Springs push this piece against a brake's friction disc; an electromagnet pulls it back. It slides 0.12 mm along the motor's axis and must not turn. 20,000 a year.

In front is the disc's lining, a ring from 55 to 63 mm across. Behind are the magnet's two pole rings, 21.5 to 40 mm and 62 to 78 mm across, and six springs of 72 N each on a 70 mm circle, the first at 45 degrees.

Three fixed posts, 6 mm in diameter, stand on the same circle at 75, 195 and 315 degrees and take the torque. Three M4 screws pass at 15, 135 and 255 degrees and must not be touched. A 20 mm hub neck turns in the middle. The cover leaves 79.5 mm of diameter.

The piece holds half of the brake's 7 Nm. It may turn by up to half a degree on its posts. It works dry, up to about 100 °C.

The magnet's flux passes through this piece from one pole ring to the other, so it must be soft magnetic steel. Mild steel S235 does that, and the flat shape can be blanked, notches included.

It is 78 mm across, to cover the outer pole ring, with a 21.5 mm bore that clears the hub's neck by 0.75 mm. It is 4.5 mm thick; at the inner pole's edge the flux has 2π × 20 × 4.5 = 565 mm² to cross.

Six notches, 6.2 mm wide, open to the rim. Three slide on the posts with 0.1 mm a side, which allows a third of a degree of turn. The other three clear the M4 screws by 1.1 mm. Half the torque puts 3,500 / 35 / 3 = 33 N on each post. The notches' outer corners are rounded to 2.5 mm.

Both faces are ground, as a 0.12 mm stroke needs them flat, and blackened rather than plated because one of them rubs.

CAD program (FreeCAD, mm):

```python
"""Armature."""

import FreeCAD as App
import Part
from FreeCAD import Vector

BRAKE_D = 78
BRAKE_BORE = 21.5
BRAKE_PCD = 70
BOLT_START = 15
POST_START = 75
ARMATURE_T = 4.5
POST_D = 6
O = Vector(0, 0, 0)
Z = Vector(0, 0, 1)
BOLTS = [BOLT_START + i * 120 for i in range(3)]
POSTS = [POST_START + i * 120 for i in range(3)]


def arch(width, length):
    """A half circle about the origin with straight flanks that run along +x."""
    r = width / 2
    start, end = Vector(0, r, 0), Vector(0, -r, 0)
    bow = Part.Arc(start, Vector(-r, 0, 0), end).toShape()
    flanks = Part.makePolygon([end, Vector(length, -r, 0), Vector(length, r, 0), start])
    return Part.Face(Part.Wire([bow] + flanks.Edges))


# The seam of the rim lies in a slot, so that the cut removes it
blank = Part.makeCylinder(BRAKE_D / 2, ARMATURE_T).rotated(O, Z, BOLT_START)

slot = arch(POST_D + 0.2, 10).extrude(Vector(0, 0, ARMATURE_T))
slot.translate(Vector(BRAKE_PCD / 2, 0, 0))
armature = blank.cut([slot.rotated(O, Z, angle) for angle in POSTS + BOLTS]).removeSplitter()

# Upright edges where the slots meet the rim
corners = [
    e for e in armature.Edges
    if abs(e.CenterOfMass.z - ARMATURE_T / 2) < 0.01
    and Vector(e.CenterOfMass.x, e.CenterOfMass.y, 0).Length > BRAKE_D / 2 - 1
]
armature = armature.makeFillet(2.5, corners)

armature = armature.cut(Part.makeCylinder(BRAKE_BORE / 2, ARMATURE_T))

result = armature
Part.show(result)
```
